Sound from a 50 mm loudspeaker must go into the duct ahead of it and not leak round the edge. The loudspeaker's frame is 53 mm square, and its moving surround is 47.6 mm across. The duct's end is a ring of 49 mm bore and 57 mm outside, on the same axis. Four round stops, 7 mm across on a 42 mm square, hold frame and duct 1.4 mm apart, with a screw through each. The seal fills that gap and comes away with the loudspeaker at service. It works indoors and carries no load; 40 are needed a year.

The gap is fixed at 1.4 mm by the stops, so the seal only has to be soft and slightly too thick. Foam of 2 mm is squeezed by 30%, enough to take up the unevenness of a plastic duct without pushing the frame off its stops.

I cut it by laser from self-adhesive sheet. There is no die to pay for, and the adhesive keeps it on the loudspeaker when that comes off.

The bore is 49 mm, the same as the duct's, so the foam stays 0.7 mm clear of the surround all round. The outline is a 57 mm square with 4 mm corners, which covers the duct's ring and surrounds the stops. Their holes are 7.4 mm, 0.2 mm clear each side.

The narrowest places are the 1.5 mm webs between bore and stop holes. At the middle of each side the frame backs only 2 mm of foam.

The model, in CadQuery:

```python
"""Duct seal."""

import cadquery as cq

SPEAKER_PITCH = 42
FOAM_T = 2
FOAM_STOP_D = 7
DUCT_BORE = 49
DUCT_D = 57


def square(pitch, at=(0, 0)):
    return [(at[0] + x * pitch / 2, at[1] + y * pitch / 2) for x in (-1, 1) for y in (-1, 1)]


seal = (
    cq.Workplane("XY")
    .rect(DUCT_D, DUCT_D)
    .extrude(FOAM_T)
    .edges("|Z")
    .fillet(4)
    .faces(">Z")
    .workplane(origin=(0, 0, FOAM_T))
    .hole(DUCT_BORE)
    .pushPoints(square(SPEAKER_PITCH))
    .hole(FOAM_STOP_D + 2 * 0.2)
)

result = seal
```
